Two of these carry a resin tray that weighs up to 5 kg full, so each takes about 25 N; 600 are needed a year. Each one spans the tray from front to back and pivots on two shoulder screws (shoulder 5 mm across, 2.5 long) in faces 224 mm apart, 13.5 mm above a flange that runs out under the pivots, while the tray's rim is 27 mm above them. It must stop by itself both upright and leaning 28 degrees outward, in a warm chamber whose wall stands 48 mm outside the pivot line, but from 93 mm behind the tray's middle slants in, to 42.5 mm beside the rear leg, and gloved fingers must fit under it.

A bail from one strip does it: stainless sheet, 20 wide and 1.9 thick, laser-cut and bent twice with an outside radius of 18. The grip's top is 70 mm above the pivots, so 41 mm remain over the rim for fingers. With 25 N at mid-span the strip sees at most 25 x 226 / 4 / 12 mm³ = 117 MPa, which 304 bears without yielding.

The stops are cut into the legs' ends. Each heel has two rounded corners at different distances from the pivot: one meets the flange when the bail is upright, the other at 28 degrees. No separate stop or spring is needed.

Leaning out, the upper edge reaches 42 mm from the pivot line and clears the straight wall by more than 6; at the rear bend, where the wall slants in, 4 mm remain. The 5.2 holes and 1.9 sheet run freely on the shoulders, with 0.3 mm between leg and tray. Powder coating finishes it, with the holes plugged: 0.06 to 0.1 mm on each wall would take up most or all of their 0.2 mm of play.

The part in OpenSCAD (millimetres):

```openscad
// Tray handle. Upright about its pivots. One corner of each heel stops it there, the other when it leans out.

$fn = 96;
eps = 0.01;

SKIN = 1.9;
LIP_H = 2.5;
TRAY_D = 224;
HANDLE_Z = 11;
HANDLE_W = 20;
HANDLE_L = 70;
HANDLE_R = 18;
HANDLE_ANGLE = 28;

y = TRAY_D / 2 + 0.3 + SKIN / 2;
r = 4;
x = HANDLE_W / 2 - r;
drop = HANDLE_Z + LIP_H - r;
inner = [-x, -drop];
outer = [x, -(drop - x * sin(HANDLE_ANGLE)) / cos(HANDLE_ANGLE)];
top = HANDLE_L - SKIN / 2;

// An upright outline with rounded top corners.
module arch(half_width, bottom, top, radius) {
    hull() {
        for (side = [-1, 1])
            translate([side * (half_width - radius), top - radius])
                circle(radius);
        translate([-half_width, bottom])
            square([2 * half_width, 1]);
    }
}

// The section of a bent sheet: half width and top of its middle line, and the inside radius.
module folded(half_width, bottom, top, thickness, radius) {
    difference() {
        arch(half_width + thickness / 2, bottom, top + thickness / 2, radius + thickness);
        arch(half_width - thickness / 2, bottom - eps, top - thickness / 2, radius);
    }
}

// The handle from the front, with its heel and pivot hole.
module front() {
    difference() {
        hull() {
            for (corner = [inner, outer])
                translate(corner)
                    circle(r);
            translate([-HANDLE_W / 2, HANDLE_L])
                square([HANDLE_W, 1]);
        }
        circle(2.6);
    }
}

intersection() {
    rotate([90, 0, 90])
        linear_extrude(HANDLE_W + 2 * eps, center = true)
            folded(y, -HANDLE_W, top, SKIN, HANDLE_R - SKIN);
    rotate([90, 0, 0])
        linear_extrude(2 * TRAY_D, center = true)
            front();
}
```
